Outer sheet of a tractor's cab door, 120 a year. It lies flat on a welded steel tube frame. Datum: floor under the rear axle, x forward, z up.

Round the door:
- front pillar's edge at x 815, leaning back 21° above z 1,190, with a 125 radius there and where it bends into the roof tube;
- roof tube's underside at z 1,980;
- rear post from x -150 to -100, to be lapped;
- cab floor's top at z 395;
- wheel arch from x 430 at floor level to x 212 at z 920, then level to the rear with a 140 radius.

It carries:
- two hinges, three M6 each, at x 790, z 570 and 1,075, pitch 38;
- a lock with a 22 mm neck at x -25, z 1,185;
- a mirror on two M8 at x 678, z 1,107 and 1,163;
- a window frame bonded outside, its edge from z 1,235 to 1,933 and from x -75 to a line 47 behind the pillar's edge, its front corners rounded 50 below and 125 above, which needs 16 of sheet under it.

Rain, and hands on every edge.

The door's edge is set by its surroundings, so the work is in the gaps. I leave 5 mm to the pillar and roof tube, and about 7 mm to floor and arch. The arch corner gets a 147 mm radius, so that its gap stays even. At the rear the sheet laps the post by 12 mm.

It is S235, 3 mm thick, which welds to the tube frame behind it. With no bends, laser cutting gives outline, window and holes in one setting, and both doors use the same blank turned over.

The window opening lies 16 mm inside its frame's edge all round, as a land for the bond. Hinge holes are 6.6 mm, mirror holes 9 mm and the lock's 22.5 mm. The sheet is about 1.6 m tall, too large to tumble, so its edges are brushed by hand to a 0.3 mm break before painting.

The model, in FreeCAD:

```python
"""Door skin. x and z run from the floor under the rear axle; y = 0 is the middle of the sheet."""

import FreeCAD as App
import Part
from FreeCAD import Vector
from math import radians, sin, tan

CLEAR = {3: 3.4, 4: 4.5, 5: 5.5, 6: 6.6, 8: 9, 10: 11, 12: 13.5, 14: 15.5, 16: 17.5, 20: 22}
EDGE_BREAK = 0.3  # on the cut edges of outside plates, which are too large to tumble: brushed at the bench before coating
FLOOR_Z = 395
WAIST_Z = 920
ARCH_X = 282
ARCH_Z = 752
ARCH_LEAN = 22.5
ARCH_R = 140
TUBE = 50
HOOP_R = 150
PILLAR_X = 840
KINK_Z = 1190
LEAN = 21
HOOP_Z = 2005
BACK_X = -378
PAD_T = 8
FOOT_T = 8
DOOR_T = 3
DOOR_GAP = 7
DOOR_BACK = -112
WINDOW_Z = 1235
WINDOW_BACK = -75
WINDOW_TOP = HOOP_Z - 72
HINGE_Z = (1075, 570)
LOCK_X = -25
LOCK_Z = 1185
MIRROR_X = 678
MIRROR_Z = 1135


def outline(points):
    """A face through the corners (x, z); the third number rounds that corner."""
    spots, runs = [Vector(x, 0, z) for x, z, r in points], []
    for k, (here, point) in enumerate(zip(spots, points)):
        back = (spots[k - 1] - here).normalize()
        ahead = (spots[(k + 1) % len(spots)] - here).normalize()
        half, r = back.getAngle(ahead) / 2, point[2]
        middle = (back + ahead).normalize()
        runs.append([here + back * (r / tan(half)), here + middle * (r / sin(half) - r), here + ahead * (r / tan(half))])
    edges = []
    for run, following in zip(runs, runs[1:] + runs[:1]):
        edges.append(Part.Arc(*run).toShape())
        edges.append(Part.LineSegment(run[-1], following[0]).toShape())
    return Part.Face(Part.Wire(edges))


def beside(points, gap):
    """The line through the corners, moved to its left by gap; each radius keeps its centre."""
    spots, moved = [Vector(p[0], p[1], 0) for p in points], []
    ways = [(b - a).normalize() for a, b in zip(spots, spots[1:])]
    for here, point, a, b in zip(spots, points, ways[:1] + ways, ways + ways[-1:]):
        there = here + Vector(-a.y - b.y, a.x + b.x, 0) * (gap / (1 + a.dot(b)))
        moved.append((there.x, there.y, *(r - gap * (1 if a.cross(b).z > 0 else -1) for r in point[2:])))
    return moved


def prism(face, start, end):
    return face.translated(Vector(0, start, 0)).extrude(Vector(0, end - start, 0))


def holes(places, d):
    """Plain holes through the sheet at each (x, z)."""
    return [Part.makeCylinder(d / 2, 2 * DOOR_T, Vector(x, -DOOR_T, z), Vector(0, 1, 0)) for x, z in places]


def arch_x(z):
    return ARCH_X + (ARCH_Z - z) * tan(radians(ARCH_LEAN))


HOOP = [(PILLAR_X, FLOOR_Z + PAD_T + FOOT_T), (PILLAR_X, KINK_Z, HOOP_R), (PILLAR_X - (HOOP_Z - KINK_Z) * tan(radians(LEAN)), HOOP_Z, HOOP_R), (BACK_X, HOOP_Z)]
DOOR_FOOT = [(DOOR_BACK, WAIST_Z + DOOR_GAP), (arch_x(WAIST_Z + DOOR_GAP) + DOOR_GAP, WAIST_Z + DOOR_GAP, ARCH_R + DOOR_GAP),
             (arch_x(FLOOR_Z + DOOR_GAP) + DOOR_GAP, FLOOR_Z + DOOR_GAP, 15), (PILLAR_X - TUBE / 2 - 5, FLOOR_Z + DOOR_GAP)]
BOW_X = PILLAR_X - TUBE
LEAF_SCREWS = (-38, 0, 38)
MIRROR_SCREWS = (-28, 28)


def door_window(inset):
    """The outline of the door's window, so far inside its frame's outer edge."""
    kink, corner = beside(HOOP, HOOP_Z - WINDOW_TOP + inset)[1:3]
    low, back = WINDOW_Z + inset, WINDOW_BACK + inset
    return outline([(back, low, 6), (kink[0] - (low - kink[1]) * tan(radians(LEAN)), low, 50 - inset), (*corner[:2], 125 - inset), (back, corner[1], 6)])


edge = beside(HOOP, TUBE / 2 + 5)
plate = prism(outline([(*DOOR_FOOT[0], 5), *DOOR_FOOT[1:3], (*DOOR_FOOT[3], 10), *edge[1:3], (DOOR_BACK, edge[3][1], 5)]), -DOOR_T / 2, DOOR_T / 2)
plate = plate.cut(prism(door_window(16), -DOOR_T, DOOR_T))

# the rims of both sides, outside and around the window
rims = [e for e in plate.Edges if abs(e.CenterOfMass.y) > DOOR_T / 2 - 0.01]
plate = plate.makeChamfer(EDGE_BREAK, rims)

drills = holes([(BOW_X, z + dz) for z in HINGE_Z for dz in LEAF_SCREWS], CLEAR[6])
drills += holes([(LOCK_X, LOCK_Z)], 22.5)
drills += holes([(MIRROR_X, MIRROR_Z + dz) for dz in MIRROR_SCREWS], CLEAR[8])

result = plate.cut(drills)
Part.show(result)
```
